Design the piece that holds a foam-lagged water tank down on a chiller's deck and keeps it from shifting sideways while the unit is rolled; full, the tank weighs about 5 kg, so a 1 g jolt gives 50 N. With x from the tank's middle, y from the deck's rear edge and z from its top face, in mm, the lagging is 5 thick, reaches x ±81 and z 180, and has edges rounded to about 29. M4 threads wait in the deck at x -94, y 116, and in its right-hand lip, outer face x 94, at y 116, z -13; across the top only y 102 to 133 is free, between a level switch and the filler neck, and a 30 wide strap from the rear, centred at x 42 with its underside at z 179.7, must be joined to this piece behind y 104. Yearly need: 3,000.

The tank has no lugs, so a band over its lagging holds it down and sideways. I bend it from 1.2 mm galvanised sheet, punched flat first.

Its top runs at z 178.5, 1.5 mm lower than the free lagging. That squeezes the 5 mm foam by 30%, so the tank stays pressed on the deck. The legs stand at x ±81, against the lagging, and stop it sideways. Mitres of 17 mm follow its rounded edges.

The band is 24 mm wide, which fits between level switch and filler neck.

The two ends differ because the deck does. On the left there is room for a flat 20 mm foot with a screw from above. On the right only 13 mm of deck is left beside the tank, so the leg flares out at 45° and is screwed to the outside of the deck's lip.

A 30 mm wide tab reaches 38 mm to the rear, level with the top, and gives the strap a flat face for spot welds.

CAD program (FreeCAD, mm):

```python
"""Tank band. It draws the tank down on the deck and holds it sideways; the strap is spot welded to its tab.

Here x runs from the cabinet's middle, y from its rear face and z from the floor.
The brief's datum (tank's middle, deck's rear edge, deck's top face) lies at x 83, y 235, z 425.
"""

from math import sin, tan

import FreeCAD as App
import Part
from FreeCAD import Vector

X = Vector(1, 0, 0)
Y = Vector(0, 1, 0)
Z = Vector(0, 0, 1)
BOTH = (1, -1)
FRAME_T = 1.2
DECK_Z = 425
DECK_X = 177
DECK_LIP_Z = 404
RAIL_Z = 388
RAIL_HOLE = 24
CLEAR = {3: 3.4, 4: 4.5, 5: 5.5, 6: 6.6, 8: 8.5}
TANK_X = 83
TANK_W = 152
TANK_TOP = 600
TANK_FOAM = 5
BAND_Y, BAND_W, BAND_FOOT, BAND_MITRE, BAND_TAB = 351, 24, 20, 17, 38
BAND_Z, BAND_X = TANK_TOP + 0.7 * TANK_FOAM, [TANK_X - s * (TANK_W / 2 + TANK_FOAM) for s in BOTH]  # it squeezes the jacket by 30%
STRAP_X = 125
STRAP_W = 30
M4 = {
    "band": [(Vector(BAND_X[0] - BAND_FOOT + 7, BAND_Y, DECK_Z + FRAME_T), Z), (Vector(DECK_X + FRAME_T, BAND_Y, RAIL_Z + RAIL_HOLE), X)],
}


def outline(corners):
    """A face through corners (point, radius)."""
    edges, ends = [], []
    for i, (p, r) in enumerate(corners):
        a = (corners[i - 1][0] - p).normalize()
        b = (corners[(i + 1) % len(corners)][0] - p).normalize()
        half = a.getAngle(b) / 2
        start, end = p + a * (r / tan(half)), p + b * (r / tan(half))
        if r:
            middle = p + (a + b).normalize() * (r / sin(half) - r)
            edges.append(Part.Arc(start, middle, end).toShape())
        ends.append((start, end))
    for (_, end), (start, _) in zip(ends, ends[1:] + ends[:1]):
        edges.append(Part.makeLine(end, start))
    return Part.Face(Part.Wire(Part.sortEdges(edges)[0]))


def holes(d, places, lo=-6, hi=0.5):
    """Cylinders along the axis of each place."""
    return [Part.makeCylinder(d / 2, hi - lo, point + axis * lo, axis) for point, axis in places]


def fold(line, t, lo, hi):
    """A bent strip along Y, with its metal left of the line (x, z) and inner radii of one thickness."""
    points = [Vector(x, lo, z) for x, z in line]
    ways = [(b - a).normalize() for a, b in zip(points, points[1:])]
    near, far = [], []
    for p, a, b in zip(points, ways[:1] + ways, ways + ways[-1:]):
        q, bend = p + (a + b).cross(Y) * (t / (1 + a.dot(b))), b.cross(a).dot(Y)
        radii = (0, 0) if abs(bend) < 1e-9 else (2 * t, t) if bend > 0 else (t, 2 * t)
        near.append((p, radii[0]))
        far.append((q, radii[1]))
    return outline(near + far[::-1]).extrude(Y * (hi - lo))


(near, far), rear, flare = BAND_X, BAND_Y - BAND_W / 2, DECK_Z + 7
band = fold([(near - BAND_FOOT, DECK_Z), (near, DECK_Z), (near, BAND_Z - BAND_MITRE), (near + BAND_MITRE, BAND_Z), (far - BAND_MITRE, BAND_Z), (far, BAND_Z - BAND_MITRE),
             (far, flare + DECK_X - far), (DECK_X, flare), (DECK_X, DECK_LIP_Z)], FRAME_T, rear, rear + BAND_W)
tab = Part.makeBox(STRAP_W, BAND_TAB, FRAME_T, Vector(STRAP_X - STRAP_W / 2, rear - BAND_TAB, BAND_Z))
part = band.fuse(tab).removeSplitter()

result = part.cut(holes(CLEAR[4], M4["band"]))
Part.show(result)
```
